A vacuum gripper hangs from a beam that lies to one side of a robot's tool flange. This piece joins the two. Datum: the flange's axis, y toward the side away from the beam.
- Flange: 100 mm spigot, six M8 threads 12 mm deep on an 80 mm circle, the first on the x axis, and an 8 mm pin at (0, −40) that stands out 12 mm.
- Beam: 60 mm wide, along x, centred at y = −340, on the face away from the flange. Its slots take M6 screws at y = −325 and −355.
- A vacuum gauge (two M6, 66 mm apart) and a hose clamp (two M6, 33 mm apart) should be mounted on the way.
- Load at the beam: 340 N at rest, 900 N at peak, square to the flange face.
- Low weight; wood dust.
- 800 a year.

It is a cantilever, so thickness matters most. A plate 150 mm wide and 20 mm thick has a section modulus of 10,000 mm³. At the flange's edge, 290 mm from the beam, 900 N gives 26 MPa. The sag at rest is about 0.4 mm. Steel of that size would weigh almost three times as much, so the plate is 6061-T6.

A 3 mm recess of 100.08 mm centres it on the flange, and the reamed pin hole sets its angle. Six M8 screws come from the beam's side.

Four M6 screws hold the beam, in pairs 100 mm apart, so that it can't turn. The gauge sits on the upper face. The clamp's threads are in the long edge, which keeps the hose beside the plate.

The outline is laser-cut; the recess and holes are machined from the flange's side, and the clamp's threads from the long edge. Corners of 40 mm radius at the flange end take off needless metal. The alloy needs no coating indoors.

The part in OpenSCAD (millimetres):

```openscad
// Tool plate.

$fn = 192;

PITCH_6 = 1;
CLEAR_6 = 6.6;  // ISO 273, medium
CLEAR_8 = 9;
LEAD_IN = 0.5;
SLIP = 0.04;  // by which a small spigot is under its bore
CONDUIT_APART = 33;

TOOL_CIRCLE = 80;
half = 75;  // half width, far end, near end
far = -370;
near = 62;
TOOL_PLATE_THICK = 20;
BEAM_OUT = -340;
SLOT_APART = 15;
GAUGE_AT = [-48, -235];
GAUGE_APART = 66;
BORE_DEEP = 3;
FAR_CORNER = 8;
NEAR_CORNER = 40;
eps = 0.01;

// The cutters go down from z = 0.
module bore(d, deep) {
    r = d / 2;
    rotate_extrude()
        polygon([[0, eps], [r + LEAD_IN, eps], [r + LEAD_IN, 0], [r, -LEAD_IN], [r, -deep], [0, -deep]]);
}

module drill(d, deep) {
    translate([0, 0, -deep])
        cylinder(d = d, h = deep + eps);
}

module ream(d, deep) {
    r = d / 2;
    rotate_extrude()
        polygon([[0, eps], [r + 0.3, eps], [r + 0.3, 0], [r, -0.3], [r, -deep], [0, -deep - 0.36 * r]]);
}

module tap(d, deep, pitch) {
    r = d / 2;
    core = r - pitch / 2;
    floor_z = -deep - 2 * pitch;
    rotate_extrude()
        polygon([[0, eps], [r, eps], [r, -deep], [core, -deep], [core, floor_z], [0, floor_z - 0.36 * core]]);
}

module outline() {
    hull()
        for (side = [-1, 1]) {
            translate([side * (half - FAR_CORNER), far + FAR_CORNER])
                circle(FAR_CORNER);
            translate([side * (half - NEAR_CORNER), near - NEAR_CORNER])
                circle(NEAR_CORNER);
        }
}

difference() {
    linear_extrude(TOOL_PLATE_THICK)
        outline();

    // Tool flange: bore, screws and dowel
    translate([0, 0, TOOL_PLATE_THICK])
        bore(100 + 2 * SLIP, BORE_DEEP);
    translate([0, 0, TOOL_PLATE_THICK - BORE_DEEP]) {
        for (k = [0 : 5])
            rotate([0, 0, 60 * k])
                translate([TOOL_CIRCLE / 2, 0, 0])
                    drill(CLEAR_8, TOOL_PLATE_THICK - 2);
        translate([0, -TOOL_CIRCLE / 2, 0])
            ream(8, 13);
    }

    // Beam screws
    for (x = [-50, 50], y = [-SLOT_APART, SLOT_APART])
        translate([x, BEAM_OUT + y, TOOL_PLATE_THICK])
            drill(CLEAR_6, TOOL_PLATE_THICK + 1);

    // Gauge screws
    for (side = [-1, 1])
        translate([GAUGE_AT[0], GAUGE_AT[1] + side * GAUGE_APART / 2, TOOL_PLATE_THICK])
            tap(6, 14, PITCH_6);

    // Conduit clamp screws, in the -x edge
    for (side = [-1, 1])
        translate([-half, -130 + side * CONDUIT_APART / 2, TOOL_PLATE_THICK / 2])
            rotate([0, -90, 0])
                tap(6, 14, PITCH_6);
}
```
